This tank feeds a drone's petrol engine for about six hours and must hold close to 5 litres. We build 24 aircraft a year.

It stands on a plywood floor. Datum is the rear face of the frame ahead of it, at floor level on the centreline.

- Two chocks, 44 mm high at 46 mm to each side, have their faces 288.2 mm behind the frame.
- Tank and floor drop out through an opening 140 mm wide, with two 25 mm straps round them, 1.2 mm thick, at 39 and 249 mm.
- Two beams cross lengthwise 150 mm above the floor, one on each side of the centreline, with 72 mm clear between them. The wing joiner's sleeve, 28.6 mm in diameter, crosses with its axis 132 mm behind the frame and its underside 154 mm up.
- A bought rubber stopper with the hose nipples needs a 25 mm hole in the top, reachable between the beams and clear of the sleeve.

At launch, 7.5 g throws the full tank, 4.2 kg, against the chocks. The tank is vented.

Petrol, 24 pieces a year and a closed hollow shape point to rotational moulding in HDPE. The tool is a simple shell, and the tank comes out in one piece with no seam to leak.

It measures 280 × 132 × 144 mm with a 2.5 mm wall and holds 4.75 l when new. It stands against the chocks and leaves 8 mm at the front. With a strap on each side it is 134.4 mm wide, so it passes the 140 mm opening. The top stays 6 mm below the beams.

These are dry sizes, and they leave room for swelling. A polyethylene tank grows by about 2% each way as petrol soaks in. One of 284 × 134 × 146 mm would fit only while dry: 284 mm becomes 289.7 mm, 1.5 mm more than there is between chocks and frame, and 146 mm becomes 148.9 mm, which with the strap on top reaches the beams. Ours grows to about 286 × 135 × 147 mm and then holds about 5.0 l. That leaves 2.6 mm at the front and 1.9 mm between strap and beams, and with its straps the tank is 137 mm wide, so it still comes out through the opening.

All edges have an 18 mm radius. Powder spreads evenly round such corners, and the straps lie on them without cutting in.

At launch the chocks take 4.2 × 9.81 × 7.5 = 310 N on the flat rear wall.

The only opening is the 25 mm hole in the top, 73 mm behind the frame and on the centreline. That is about 32 mm clear of the sleeve, measured edge to edge, and nothing can drain out below.

The model, in FreeCAD:

```python
"""Fuel tank. The origin is its middle, 148 mm behind the frame and 72 mm above the floor; x points forward and z up."""

import FreeCAD as App
import Part
from FreeCAD import Vector

# Dry sizes: petrol swells them by about 2%
TANK_L = 280
TANK_W = 132
TANK_H = 144
TANK_R = 18
TANK_WALL = 2.5
FILLER_X = 75
FILLER_D = 25


def bore(part, places, diameter, depth):
    """Holes that go in along each place's -z."""
    for place in places:
        part = part.cut(Part.makeCylinder(diameter / 2, depth, place, Vector(0, 0, -1)))
    return part


def tank_body(inset):
    length = TANK_L - 2 * inset
    width = TANK_W - 2 * inset
    height = TANK_H - 2 * inset
    part = Part.makeBox(length, width, height, Vector(-length / 2, -width / 2, -height / 2))
    return part.makeFillet(TANK_R - inset, part.Edges)


def make_fuel_tank():
    part = tank_body(0).cut(tank_body(TANK_WALL))
    return bore(part, [Vector(FILLER_X, 0, TANK_H / 2)], FILLER_D, 5)


result = make_fuel_tank()
Part.show(result)
```
